- This guide carries a sprung quarter-turn stud in a rack card's panel, and clicks it into place open and at 90°.
- Datum: the panel's front face, on the stud's axis.
- Panel: 2.5 mm thick, round-ended hole 5.5 x 3.8 mm. The guide must stay in it without play.
- Rack rail: touches the panel's back; web 2.5 mm, slot 6.5 x 4 mm, aligned with the panel's hole.
- Stud: shank 2.7 mm. A cross pin, 1.5 x 6 mm, rests with its axis 5.5 mm behind the datum, lying along the slot. Turned, it bears on the rail's back.
- In front: head 4.8 mm in diameter, underside at 6.0 mm; neck 3.2 mm, ending at 1.9 mm. The stud is pushed in 1.1 mm and must then stop.
- Spring round the neck: 4.7 mm outside, 5.2 mm long at rest under the head, up to 15 N.
- Runs dry, 10 to 45 °C; 400 a year.

Acetal slides on steel without grease and turns cleanly from bar, and 400 a year do not pay for a mould. The spigot, grooves and slit are milled afterwards.

The spigot is 5.58 x 3.88 mm: 0.08 mm tight in the panel, yet 0.12 mm free in the rail's 4 mm slot. A 6 mm shoulder seats on the panel's face.

Two crossed 90° V grooves in the end are the detents. They are 1.06 mm deep, so the pin's axis rests level with the end, at 5.5 mm. The pin must rise 0.75 mm to turn; the 1.1 mm stroke clears it by 0.35 mm. On the rail's back it still sits 0.5 mm down in its groove.

In front, a 5 mm cup guides spring and head. Its floor is 0.8 mm thick, seats the spring and stops the neck. The bore is 2.85 mm. A 1 mm slit splits the spigot behind the panel; the pin is too thick to enter it.

The part in FreeCAD (millimetres):

```python
"""Sleeve."""

import math
import FreeCAD as App
import Part
from FreeCAD import Vector

PANEL_T = 2.5
OBLONG_L = 5.5
OBLONG_W = 3.8
SLEEVE_D, SLEEVE_L, SPIGOT_L, SPIGOT_LEAD, SLIT_W = 6, 6.5, 5.5, 0.2, 1
SPIGOT_TIGHT = 0.08  # pressed into the panel
CUP_D, CUP_FLOOR, SLEEVE_BORE = 5, 0.8, 2.85  # spring cup
PIN_D = 1.5
WAIST_L, WAIST_W, SLIT_DEPTH = OBLONG_L + SPIGOT_TIGHT, OBLONG_W + SPIGOT_TIGHT, SPIGOT_L - PANEL_T
DETENT_DEPTH = PIN_D / math.sqrt(2)

sleeve = Part.makeCylinder(SLEEVE_D / 2, SLEEVE_L, Vector(0, 0, -SLEEVE_L))

r = WAIST_W / 2
x = WAIST_L / 2 - r
outline = Part.Wire([
    Part.LineSegment(Vector(-x, -r, 0), Vector(x, -r, 0)).toShape(),
    Part.Arc(Vector(x, -r, 0), Vector(x + r, 0, 0), Vector(x, r, 0)).toShape(),
    Part.LineSegment(Vector(x, r, 0), Vector(-x, r, 0)).toShape(),
    Part.Arc(Vector(-x, r, 0), Vector(-x - r, 0, 0), Vector(-x, -r, 0)).toShape(),
])
spigot = Part.Face(outline).extrude(Vector(0, 0, SPIGOT_L))
top_edges = [e for e in spigot.Edges if e.CenterOfMass.z > SPIGOT_L - 0.01]
spigot = spigot.makeChamfer(SPIGOT_LEAD, top_edges)
sleeve = sleeve.fuse(spigot).removeSplitter()

bore = Part.makeCylinder(SLEEVE_BORE / 2, SLEEVE_L + SPIGOT_L, Vector(0, 0, -SLEEVE_L))
cup = Part.makeCylinder(CUP_D / 2, SLEEVE_L, Vector(0, 0, -CUP_FLOOR - SLEEVE_L))
slit = Part.makeBox(SLIT_W, SLEEVE_D, SLIT_DEPTH,
                    Vector(-SLIT_W / 2, -SLEEVE_D / 2, SPIGOT_L - SLIT_DEPTH))
sleeve = sleeve.cut(bore).cut(cup).cut(slit)

# two V grooves are the cross pin's detents, open and locked
profile = Part.makePolygon([
    Vector(-SLEEVE_D, DETENT_DEPTH, SPIGOT_L),
    Vector(-SLEEVE_D, 0, SPIGOT_L + DETENT_DEPTH),
    Vector(-SLEEVE_D, -DETENT_DEPTH, SPIGOT_L),
    Vector(-SLEEVE_D, 0, SPIGOT_L - DETENT_DEPTH),
    Vector(-SLEEVE_D, DETENT_DEPTH, SPIGOT_L),
])
groove = Part.Face(profile).extrude(Vector(2 * SLEEVE_D, 0, 0))
for angle in (0, 90):
    sleeve = sleeve.cut(groove.rotated(Vector(0, 0, 0), Vector(0, 0, 1), angle))

result = sleeve.removeSplitter()
Part.show(result)
```
